- Ground runner on one side of a 480 g quadcopter. Lengths are from its middle.
- Leg: an ABS collar 26 mm long grips it at the middle. The collar's bore is 8.7 mm, with ribs that stand in to 8.42 mm. A 1.7 mm screw crosses the collar's centre and must bite only in the collar's far wall.
- Feet: two foam sleeves, 31 mm long with a 7.6 mm bore that stretches, centred at ±78.5 mm.
- The ends must accept soft plugs, which will be made to suit.
- Landing load: 15 N across the runner, at worst all on one foot.
- Surroundings: floors, dry grass and grit. Every gram costs flight time.
- 100,000 a year.

A straight runner with one constant section suits sawn tube, with no mould to pay for. The outer faces of the feet set its length at 188 mm. An outside diameter of 8.5 mm lets the collar's ribs bite by 0.04 mm a side and stretches the foam for grip.

The worst moment is at the collar's mouth: 15 N × 65.5 mm = 983 N·mm. A 0.5 mm wall has a section modulus of 23.7 mm³, so the stress is 41 MPa. Aluminium 6063-T6 yields at roughly four times that. The tube weighs 6.4 g, where a solid bar would weigh 29 g.

One 1.9 mm hole is drilled through both walls at the middle. It clears the screw, which then threads only into the collar beyond. Black paint covers the bare metal.

The part in FreeCAD (millimetres):

```python
"""Skid."""

import FreeCAD as App
import Part
from FreeCAD import Vector

SMALL_CLEAR = 1.9
SKID_D, SKID_WALL, SKID_L = 8.5, 0.5, 188


def ring(bore, outside, height):
    outer = Part.makeCylinder(outside / 2, height)
    inner = Part.makeCylinder(bore / 2, height)
    return outer.cut(inner)


skid = ring(SKID_D - 2 * SKID_WALL, SKID_D, SKID_L)
skid.translate(Vector(0, 0, -SKID_L / 2))
skid = skid.cut(
    Part.makeCylinder(SMALL_CLEAR / 2, 2 * SKID_D, Vector(-SKID_D, 0, 0), Vector(1, 0, 0))
)

result = skid
Part.show(result)
```
